On top of a 25 V battery drum lie bare copper plates, and just above them comes an aluminium tray. Design the barrier between the two. It must also help to keep bilge water off the copper.

Interfaces, from the drum's axis:
- The drum's plastic end is 188 mm across. A fence 2 mm high and 2 mm wide runs round its rim, and the copper lies 1.4 mm below the fence's top. Four ribs 2.4 mm wide between the copper plates, and six 3 mm pegs that come up through them, are as high as the fence.
- Six 8 mm posts on a 176 mm circle, at 30 degrees and every 60 degrees on, each in a plastic collar 11.6 mm across that is level with the fence.
- Two upright copper tabs, 26 mm wide, at 240 and 300 degrees, 86.6 mm out.
- A plug measuring 12.6 mm across its corners passes through the middle.
- A ring of silicone sponge, 180 mm across with a 40 mm bore, lies between the barrier and the tray. It is 3 mm thick and is squeezed to 2 mm.

One per battery, 600 a year.

The barrier only has to stay flat, insulate and take a bond, so it is flame-retardant polycarbonate film, 0.5 mm thick and die-cut.

It is 188 mm across, the same as the drum, so its edge rests on the rim fence and can be bonded there. The fence, ribs and pegs hold it 1.4 mm above the copper. Between them the sponge can press it down, but after 1 mm the sponge is slack, so at least 0.4 mm is left.

The centre hole is 14 mm, which passes the 12.6 mm plug and leaves little to close with silicone afterwards. At each post a 9 mm notch runs out to the edge. A closed hole would leave a strip of film only 1.5 mm wide outside the post. The collars are wider than the notches, so the film still has a ledge to bond to.

Two notches 30 mm wide clear the tabs by 2 mm a side, and the film comes straight down over them. Silicone fills what stays open.

CAD program (CadQuery, mm):

```python
"""Pack insulator."""

import math
import cadquery as cq

CELL_PITCH = 22.6
GROUPS = 6
PACK_R = 94
PACK_TURN = 270
BUS_GAP = 3
LINER_T = 0.5
LINER_BORE = 14
POST_D = 8
POST_R = 88
TAB_W = 26


def lattice(a, b):
    return CELL_PITCH * (a + b / 2), CELL_PITCH * b * math.sqrt(3) / 2


GROUP_TURNS = [PACK_TURN + 360 * k / GROUPS for k in range(GROUPS)]
TAB_ANGLE = 180 / GROUPS
BUS_EDGE = (1 - BUS_GAP / lattice(0, 1)[1]) / 2
TAB_ROOT = lattice(0, 4 + BUS_EDGE)[1]
TERMINAL_PLATES = (0, GROUPS - 1)
TAB_TURNS = [GROUP_TURNS[k] + TAB_ANGLE for k in TERMINAL_PLATES]
radius = PACK_R
bore = LINER_BORE
thickness = LINER_T
tabs = TAB_TURNS

sheet = cq.Workplane("XY").circle(radius).circle(bore / 2).extrude(thickness)

slots = (
    cq.Workplane("XY")
    .polarArray(POST_R + POST_D, PACK_TURN, 360, GROUPS)
    .slot2D(2 * POST_D + POST_D + 1, POST_D + 1)
    .extrude(thickness)
)
sheet = sheet.cut(slots)

for turn in tabs:
    notch = (
        cq.Workplane("XY")
        .box(TAB_W, TAB_W + 4, thickness, centered=(False, True, False))
        .translate((TAB_ROOT - 0.5, 0, 0))
        .rotate((0, 0, 0), (0, 0, 1), turn)
    )
    sheet = sheet.cut(notch)

result = sheet
```
